- This is the rear end of a hydraulic cylinder that pulls on a robot's arm. It joins the barrel to a fixed pivot.
- Datum: the pivot's centre; x runs along the cylinder, y along the pivot, z up.
- Pivot bearing: 68 mm outside, 38 mm wide, centred on y = 0, pressed in from −y. A pin head 74 mm across covers it on that side. On the +y side a 61 mm spacer leads to a wall at y = 41.
- Barrel: 65 mm outside, 50 mm inside, its end at x = 52. Four M10 tie rods on a 56 mm square pull this piece against it.
- The bore behind the piston must breathe through a bought filter with an M12 × 1.5 thread, on which no water may stand. Its 17 mm hexagon, 6 mm high, lies under a 20 mm cap and takes an open spanner.
- Load: 26 kN pull at rest, 40 kN at most; each tie rod up to 20 kN.
- Hosed down. 300 a year.

The piece is a thick block with bores in three directions. It is flame-cut from C45 plate and milled; a forging die would not pay at 300 a year.

The head has a 48 mm radius, so 14 mm of steel surrounds the bearing. At 40 kN the two sides, each 14 × 38 mm, carry 38 MPa. The plate is 76 mm thick, wide enough for the tie rods. On the −y side the head is milled back by 19 mm, flush with the bearing, which makes room for the pin's head. On the other side the bearing stops on a shoulder, and a 62 mm bore keeps the spacer in line until the pin comes. 3 mm remain to the wall.

The front face takes the barrel in a seat 8 mm deep, with four M10 threads around it.

A 6 mm drilling leads from that seat to the filter's port. The port faces down, so water runs off it. A 22 mm seat would lie 2 to 5 mm deep in the sloping underside, and a spanner would hardly grip the filter's hexagon, which is 6 mm high. So the underside is milled flat at z = −39 from x = 23 to the front face, across the full width. At the edge of that flat 11.3 mm of steel remain to the bearing instead of 14; at 40 kN they carry 47 MPa.

The part in FreeCAD (millimetres):

```python
"""Balancer rear eye."""

import math
import FreeCAD as App
import Part
from FreeCAD import Vector

LEAD = 1  # lead-in of pilots and seats
PRESS = 0.04
PITCH = {3: 0.5, 4: 0.7, 5: 0.8, 6: 1, 8: 1.25, 10: 1.5, 12: 1.75, 16: 2, 20: 2.5, 24: 3}
PLUG = (12, 1.5)  # thread of the filter's port: diameter, pitch
BEARING_D = 68
BEARING_W = 38
REAR_EYE_R = 48
REAR_EYE_FACE = 60
BALANCER_W = 76
REAR_EYE_STEP, VENT_AT, VENT_Z = 39, (43, -39), -20  # where the recess for the pin's head ends; x and z of the breather's seat, z of its drilling into the barrel
BARREL_D = 65
BARREL_SEAT = 8
TIE_PITCH = 56
FLIP = App.Rotation(Vector(1, 0, 0), 180)
RIGHT, LEFT = App.Rotation(Vector(1, 0, 0), 90), App.Rotation(Vector(1, 0, 0), -90)  # z toward -Y, and toward +Y
AHEAD = App.Rotation(Vector(0, 1, 0), 90)


def outline(corners):
    """A face in XZ through corners (x, z) or (x, z, radius)."""
    points, ends = [Vector(c[0], 0, c[1]) for c in corners], []
    for k, (corner, here) in enumerate(zip(corners, points)):
        if len(corner) == 2:
            ends.append((here,))
            continue
        back = (points[k - 1] - here).normalize()
        on = (points[(k + 1) % len(points)] - here).normalize()
        half = back.getAngle(on) / 2
        leg = corner[2] / math.tan(half)
        middle = (back + on).normalize() * (corner[2] / math.sin(half) - corner[2])
        ends.append((here + back * leg, here + middle, here + on * leg))
    edges = []
    for k, end in enumerate(ends):
        edges.append(Part.LineSegment(ends[k - 1][-1], end[0]).toShape())
        if len(end) == 3:
            edges.append(Part.Arc(*end).toShape())
    return Part.Face(Part.Wire(edges))


def spun(corners, at):
    """A solid of revolution about the z of at, from corners (radius, z)."""
    points = [Vector(r, 0, z) for r, z in corners]
    solid = Part.Face(Part.makePolygon(points + points[:1])).revolve(Vector(0, 0, 0), Vector(0, 0, 1), 360)
    turn = App.Placement(Vector(0, 0, 0), App.Rotation(Vector(0, 0, 1), 37))
    return solid.transformed((at * turn).toMatrix())


def bore(at, d, depth):
    r = d / 2
    return spun([(0, -depth), (r, -depth), (r, -LEAD), (r + LEAD, 0), (0, 0)], at)


def tap(at, d, depth, pitch):
    r = d / 2
    core = r - pitch / 2
    return spun([(0, -depth - 2 * pitch), (core, -depth - 2 * pitch), (core, -depth), (r, -depth), (r, 0), (0, 0)], at)


def drill(at, d, depth):
    return spun([(0, -depth), (d / 2, -depth), (d / 2, 0), (0, 0)], at)


TIES = [App.Placement(Vector(i * TIE_PITCH / 2, j * TIE_PITCH / 2, 0), App.Rotation()) for i in (-1, 1) for j in (-1, 1)]
BARREL_X = REAR_EYE_FACE - BARREL_SEAT
REAR_FACE = App.Placement(Vector(REAR_EYE_FACE, 0, 0), AHEAD)
VENT_PORT = App.Placement(Vector(VENT_AT[0], 0, VENT_AT[1]), FLIP)  # it faces down, so that no water stands on the breather; the underside is milled flat around it for a spanner
REAR_EYE_CUTS = [
    Part.makeBox(2 * REAR_EYE_R + 4, (BALANCER_W - BEARING_W) / 2, 2 * REAR_EYE_R + 4,
                 Vector(REAR_EYE_STEP - 2 * REAR_EYE_R - 4, -BALANCER_W / 2, -REAR_EYE_R - 2)),
    bore(App.Placement(Vector(0, -BEARING_W / 2, 0), RIGHT), BEARING_D - PRESS, BEARING_W),
    bore(App.Placement(Vector(0, BALANCER_W / 2, 0), LEFT), BEARING_D - 6, 21),
    bore(REAR_FACE, BARREL_D, BARREL_SEAT),
    *[tap(REAR_FACE * at, 10, 14, PITCH[10]) for at in TIES],
    drill(App.Placement(Vector(BARREL_X, 0, VENT_Z), AHEAD), 6, BARREL_X - VENT_AT[0] + 3),
    Part.makeBox(40, BALANCER_W + 4, 8, Vector(VENT_AT[0] - 20, -BALANCER_W / 2 - 2, VENT_AT[1] - 8)),
    tap(VENT_PORT, PLUG[0], 11, PLUG[1]),
    drill(VENT_PORT, 8, VENT_Z - VENT_AT[1] + 4),
]


def eye_outline(r, face, half):
    """A round head that tapers to a square shank."""
    return [(face, -half), (face, half), (r * 0.2, r, r), (-r, r, r * 0.99), (-r, -r, r * 0.99), (r * 0.2, -r, r)]


REAR_EYE_OUTLINE = eye_outline(REAR_EYE_R, REAR_EYE_FACE, 40)

part = outline(REAR_EYE_OUTLINE).translated(Vector(0, -BALANCER_W / 2, 0)).extrude(Vector(0, BALANCER_W, 0))
part = part.cut(REAR_EYE_CUTS).removeSplitter()

result = part
Part.show(result)
```
